A 60 mm carbon tube with a glass outer ply crosses the nose of a small aircraft and carries a pair of rotors at each end. Four split clamps of 65 mm bore and 14 mm width hold it, centred 52 and 186 mm either side of the middle. Two M8 bolts, tightened to 10 N m, draw each clamp shut. Each rotor pair lifts with up to 1,230 N, 900 mm from the middle, so an outer clamp may press with 7.8 kN, besides its bolts' squeeze. We need something between carbon and clamps that stops the clamps' edges from biting.

Cables leave the carbon tube through 30 mm holes in its rear side, 160 mm either side of the middle and pointing 10° below level. At +186 mm, on the pilot's left, a 6 mm pin comes in from the front and stops the tube from turning. The joint stays outdoors and isn't taken apart. 40 a year.

The outer clamp's 7.8 kN on 14 × 65 mm is 8.6 MPa, up or down. Its two bolts squeeze harder, fore and aft: 10 N m / (0.2 × 8 mm) is about 6.25 kN each, so 12.5 kN together, or 13.7 MPa. The clamp's edges raise both locally. A metal skin spreads them before they reach the carbon. One sleeve under all four clamps is simpler than four rings, and it stays in line by itself.

It is 6061-T6 tube, 65 mm outside with a 2.3 mm wall. Its bore of 60.4 mm leaves 0.2 mm all round for adhesive. That and the carbon tube's glass ply separate aluminium from carbon in the wet, even where the sleeve sits off centre. At 396 mm long, it ends 5 mm outside the outer clamps, so no clamp edge stands at the sleeve's end.

The usual stock tube has a 2.5 mm wall, and its 60 mm bore wouldn't slide over the carbon. So it is sawn, honed to a 60.4 mm bore, then drilled through one wall only: two 30 mm holes in line with the cable exits, and a 6.2 mm hole for the pin on the opposite side. The cable holes end 4 mm short of the outer clamps, so the clamps still grip a full ring. Paint covers the outside.

The model, in build123d:

```python
"""Boom sleeve. From its middle, x runs toward the pilot's left, y rearward and z up."""

import math
from build123d import *

X = Vector(1, 0, 0)
Y = Vector(0, 1, 0)
UP = (Align.CENTER, Align.CENTER, Align.MIN)
SLEEVE_D, SLEEVE_WALL, SLEEVE_HALF = 65, 2.3, 198
LOOM_HOLE = 30
ROOT_HOLE_X, ROOT_HOLE_DIP = {"front": 160, "rear": 40}, {"front": 10, "rear": 0}  # cable holes: this sleeve takes the front values, 160 mm either side of the middle and 10 degrees below level
BOOM_PIN_HOLE = 6.2
OUTER_CLAMP_X = 186


def sin(degrees):
    return math.sin(math.radians(degrees))


def cos(degrees):
    return math.cos(math.radians(degrees))


ROOT_WAY = {end: Vector(0, cos(dip), -sin(dip)) for end, dip in ROOT_HOLE_DIP.items()}
SLEEVE_HOLES = {end: [*[(side * x, ROOT_WAY[end], LOOM_HOLE) for side in (1, -1)], (OUTER_CLAMP_X, -Y, BOOM_PIN_HOLE)] for end, x in ROOT_HOLE_X.items()}
d = SLEEVE_D
wall = SLEEVE_WALL
half = SLEEVE_HALF
wall_holes = SLEEVE_HOLES["front"]

with BuildPart() as tube:
    with BuildSketch(Plane.YZ):
        Circle(d / 2)
        Circle(d / 2 - wall, mode=Mode.SUBTRACT)
    extrude(amount=half, both=True)
    for x, side, hole in wall_holes:
        with Locations(Plane(X * x, z_dir=side)):
            Cylinder(hole / 2, d, align=UP, mode=Mode.SUBTRACT)

result = tube.part
```
